Beside the lift column of a laboratory store, the fixed end of a cable chain needs something upright to hang on. It also guides the cables up from the deck.

Measured from the deck's top, on the upright's own centre line:
- Foot: two 4.5 mm holes in the deck, 10 mm apart across the chain's width, with M4 screws from below that enter by 6 mm.
- Head: a tie plate comes from the column's top, 619 mm up, and has the same two holes.
- Chain bracket: 28 mm wide, flat against the front face, which lies 5 mm ahead of the centre line. Its M3 screws sit at heights of 350 and 362 mm.
- A cable tie must go round upright and cables together, below the bracket.
- Load: chain and cables, under 10 N, moving with the lift.

Dry indoor air. 100 pieces a year.

With under 10 N to carry and both ends held, strength decides nothing here; the screws do. Flat bar of 20 x 10 mm is the section. Its ends take two M4 threads 10 mm apart with 3 mm of metal round them, and a cable tie goes round it easily.

The bar is sawn to 619 mm, the column's own height, so the tie plate lies level on both. Each end thread is 8 mm deep, against the 6 mm that the screws enter.

The chain's two M3 threads go right through the 10 mm thickness at 350 and 362 mm, so the tap has no blind bottom. All holes are drilled and tapped in a jig. Aluminium 6061-T6 is light and needs no paint in a dry room.

The model, in build123d:

```python
"""Chain post."""

from build123d import *

LOW = (Align.CENTER, Align.CENTER, Align.MIN)
HIGH = (Align.CENTER, Align.CENTER, Align.MAX)
SIDES = (-1, 1)
PITCH = {2: 0.4, 3: 0.5, 4: 0.7, 5: 0.8, 6: 1, 8: 1.25}  # ISO metric coarse threads
DECK_Z = 140
COLUMN_H = 619
CHAIN_FIXED = 510
CHAIN_SCREWS = (8, 20)
CHAIN_POST_W, CHAIN_POST_T = 20, 10
CHAIN_POST_SCREWS = [(s * 5, 0) for s in SIDES]


def spots(points, z=0, frame=Location(), turn=0):
    """Places at these points of a frame, with z pointing out of the face."""
    return [frame * Location((x, y, z), (0, 0, turn)) for x, y in points]


def under(points, z=0, frame=Location()):
    """The same on a face that looks the other way."""
    return [frame * Location((x, y, z), (180, 0, 0)) for x, y in points]


ACROSS_Y = Location(Plane.XZ)  # points are (x, z); faces look to -y


def bore(places, d, depth):
    with Locations(*places):
        Cylinder(d / 2, depth, align=HIGH, mode=Mode.SUBTRACT)


def tapped(places, d, depth):
    """A blind thread, with the tap drill running three pitches deeper."""
    bore(places, d, depth)
    bore(places, round(d - PITCH[d], 1), depth + 3 * PITCH[d])


with BuildPart() as post:
    Box(CHAIN_POST_W, CHAIN_POST_T, COLUMN_H, align=LOW)
    tapped(under(CHAIN_POST_SCREWS) + spots(CHAIN_POST_SCREWS, COLUMN_H), 4, 8)
    bore(spots([(0, CHAIN_FIXED - drop - DECK_Z) for drop in CHAIN_SCREWS], CHAIN_POST_T / 2, ACROSS_Y), 3, CHAIN_POST_T)

result = post.part
```
